Two side frames of a robot's cart stand 566 mm apart, face to face, and this member ties them together. It is used in six places: four under an 8 mm deck plate, and one between the legs at each end. One piece should serve all six.

At each end an M8 screw comes through the frame on the member's axis and projects 19 mm. The frames are 30 mm wide there. Two of the members under the deck also take an M6 hammer nut for an 8 mm slot, in the middle of the top face.

The worst load comes when the arm stops hard: 600 N down at each of two points, 89 mm from either end. Dry rooms, 180 pieces a year.

The same piece has to work as deck support and as crossbar, so it gets nothing that belongs to one place only. It is 566 mm of anodised 30 x 30 mm profile in 6063-T6, sawn square, with the core tapped M8, 22 mm deep at both ends. The 19 mm of projecting screw fits with 3 mm to spare.

The 8 mm slots run along all four sides. The deck's nuts therefore go in anywhere, and no rail needs a drilled middle or a marked top.

The load bends it by 600 N × 89 mm = 53 N m. With a section modulus of about 2.5 cm³ that is 21 MPa, a small part of what 6063-T6 bears. Square saw cuts matter more, because the ends set the frames parallel.

CAD program (build123d, mm):

```python
"""Cross rail."""

import functools
from collections import namedtuple
from build123d import *

PITCH = {3: 0.5, 4: 0.7, 5: 0.8, 6: 1, 8: 1.25, 12: 1.75}
TAP_DRILL = {3: 2.5, 4: 3.3, 5: 4.2, 6: 5, 8: 6.8}
PROFILE, SLOT_W, SLOT_LIP, SLOT_ROOM, SLOT_DEEP = 30, 8.2, 2.1, 16.5, 9  # 30 x 30 profile, slot 8
LEG_X = 298
CROSS_L = 2 * LEG_X - PROFILE
Z = Vector(0, 0, 1)
Drilled = namedtuple("Drilled", "at along d depth tap sink bore ream", defaults=(None, None, None, False))


def tapped(points, along, m, depth, through=False):
    """Tapped holes; a blind one is drilled three pitches deeper."""
    return [Drilled(Vector(p), along, TAP_DRILL[m], depth if through else depth + 3 * PITCH[m], tap=(m, depth)) for p in points]


def drill(holes):
    """Cuts holes into the part that is being built."""
    cutters = []
    for hole in holes:
        d = hole.tap[0] if hole.tap else hole.d
        section = [(0, 0), (d / 2, 0)]
        if hole.sink:
            section = [(0, 0), (hole.sink / 2, 0), (d / 2, (hole.sink - d) / 2)]
        if hole.bore:
            section = [(0, 0), (hole.bore[0] / 2, 0), (hole.bore[0] / 2, hole.bore[1]), (d / 2, hole.bore[1])]
        if hole.tap and hole.tap[1] < hole.depth:
            section += [(d / 2, hole.tap[1]), (hole.d / 2, hole.tap[1])]
        section += [(section[-1][0], hole.depth), (0, hole.depth)]
        cutters.append(Solid.revolve(half_section(section), 360, Axis.Z).moved(Location(Plane(hole.at, z_dir=hole.along))))
    add(cutters, mode=Mode.SUBTRACT)


def outline(points):
    """A face in XY through corners (u, v); a third number rounds that corner."""
    face = Face(Wire.make_polygon([(p[0], p[1], 0) for p in points]))
    for u, v, radius in (p for p in points if len(p) > 2):
        face = face.fillet_2d(radius, [face.vertices().sort_by_distance((u, v, 0))[0]])
    return face


def half_section(points):
    """The section (r, z) of a round piece, ready to revolve about z."""
    return outline(points).rotate(Axis.X, 90)


@functools.cache
def profile_face():
    edge, lip, floor = PROFILE / 2, PROFILE / 2 - SLOT_LIP, PROFILE / 2 - SLOT_DEEP
    flank = [(edge, SLOT_W / 2), (lip, SLOT_W / 2), (lip, SLOT_ROOM / 2), (lip - 2.6, SLOT_ROOM / 2), (floor, SLOT_ROOM / 2 - (lip - 2.6 - floor))]
    with BuildSketch() as section:
        RectangleRounded(PROFILE, PROFILE, 2)
        with PolarLocations(0, 4):
            Polygon(*flank, *[(u, -v) for u, v in flank[::-1]], align=None, mode=Mode.SUBTRACT)
        Circle(TAP_DRILL[8] / 2, mode=Mode.SUBTRACT)
    return section.face()


def end_threads(length, m, depth, at=(0, 0)):
    return tapped([(*at, 0)], Z, m, depth) + tapped([(*at, length)], -Z, m, depth)


CROSS_RAIL_HOLES = end_threads(CROSS_L, 8, 22)
face = profile_face()
thickness = CROSS_L
holes = CROSS_RAIL_HOLES

with BuildPart() as plate:
    extrude(face, amount=thickness, dir=Z)
    if holes:
        drill(holes)

result = plate.part
```
